- Joins a small air propeller to its motor shaft. The owner must be able to take the propeller off without special tools.
- Distances are from the motor's face, along the shaft.
- Shaft: 2.3 mm diameter, 13.5 mm long, with a flat 0.3 mm deep over its last 9 mm.
- Two fixed screw heads, 5 mm across, stand 8.5 mm from the axis and reach out to 4.6 mm.
- The motor's boss and the fixed plate round it reach out to 2.5 mm.
- Propeller: rear face at 14 mm, 10 mm long; bore 6.0 mm with two flats 5.2 mm apart, opened to 7 mm at the rear face by a 45° chamfer.
- Ahead of it come a 1 mm washer and a nut with 7.5 mm of M5 thread.
- 12,000 rpm; 0.09 N·m when the motor stalls; 2.3 N of thrust pulling away from the motor.
- Spray. 5,000 a year.

Round shape, small size and a true-running bore call for turning, from 6061-T6 bar.

The body is 10 mm across, which passes the fixed screw heads with 1 mm to spare. It also just hides an M3 × 4 set screw: seated on the shaft's flat, the screw ends 4.85 mm from the axis. The bore is 10.5 mm deep and takes 10 mm of shaft.

A 13 mm flange backs the propeller. The seat ahead of it is 5.9 mm across with milled flats 5.1 mm apart, so the propeller slips on with 0.1 mm of play. The flats start 0.3 mm ahead of the flange, and the chamfer in the propeller's bore clears the full round left there. The flats drive it: 0.09 N·m over a couple of about 2 mm is 45 N on each.

The seat is 7 mm long, shorter than the propeller's 10 mm, so the nut clamps the propeller and not the shoulder. The M5 stud reaches 6 mm into the nut.

The model, in CadQuery:

```python
"""Hub. The origin lies on its end at the motor, 3.5 mm ahead of the motor's face; z runs along the shaft, away from the motor."""

import cadquery as cq

SIDES = (-1, 1)
SHAFT_D = 2.3
HUB_D = 10
HUB_L = 10.5
HUB_FLANGE_D = 13
HUB_FLANGE_T = 2
PROP_BORE, PROP_FLATS, SEAT_PLAY, SEAT_L, FLATS_START = 6, 5.2, 0.1, 7, 0.3  # the propeller slips on, and two flats drive it
SEAT_D, SEAT_FLATS = PROP_BORE - SEAT_PLAY, PROP_FLATS - SEAT_PLAY
STUD_D = 5
STUD_L = 17
HUB_BORE_L = 10.5
SET_SCREW_X = 4.2


def hub_outline():
    """Radius and height, from the end at the motor to the tip of the stud."""
    flange, seat, end = HUB_L - HUB_FLANGE_T, HUB_L + SEAT_L, HUB_L + STUD_L
    return [(HUB_D / 2 - 0.4, 0), (HUB_D / 2, 0.4), (HUB_D / 2, flange - 1.5), (HUB_FLANGE_D / 2, flange), (HUB_FLANGE_D / 2, HUB_L), (SEAT_D / 2, HUB_L), (SEAT_D / 2, seat - 0.5),
            (STUD_D / 2, seat), (STUD_D / 2, end - 0.6), (STUD_D / 2 - 0.6, end)]


flats = (
    cq.Workplane("XY", origin=(0, 0, HUB_L + FLATS_START))
    .pushPoints([(0, side * (SEAT_FLATS + HUB_D) / 2) for side in SIDES])
    .box(HUB_D, HUB_D, SEAT_L, centered=(True, True, False))
)
set_screw = cq.Workplane("YZ").center(0, SET_SCREW_X).circle(3 / 2).extrude(-HUB_D)  # M3

result = (
    cq.Workplane("XZ")
    .polyline([(0, 0), *hub_outline(), (0, HUB_L + STUD_L)])
    .close()
    .revolve(360, (0, 0, 0), (0, 1, 0))
    .cut(flats)
    .cut(cq.Workplane("XY").circle(SHAFT_D / 2).extrude(HUB_BORE_L))
    .cut(cq.Workplane("XY").circle(SHAFT_D / 2 - 0.05).extrude(HUB_BORE_L + 0.7))
    .faces("<Z")
    .edges(cq.selectors.RadiusNthSelector(0))
    .chamfer(0.3)
    .cut(set_screw)
)
```
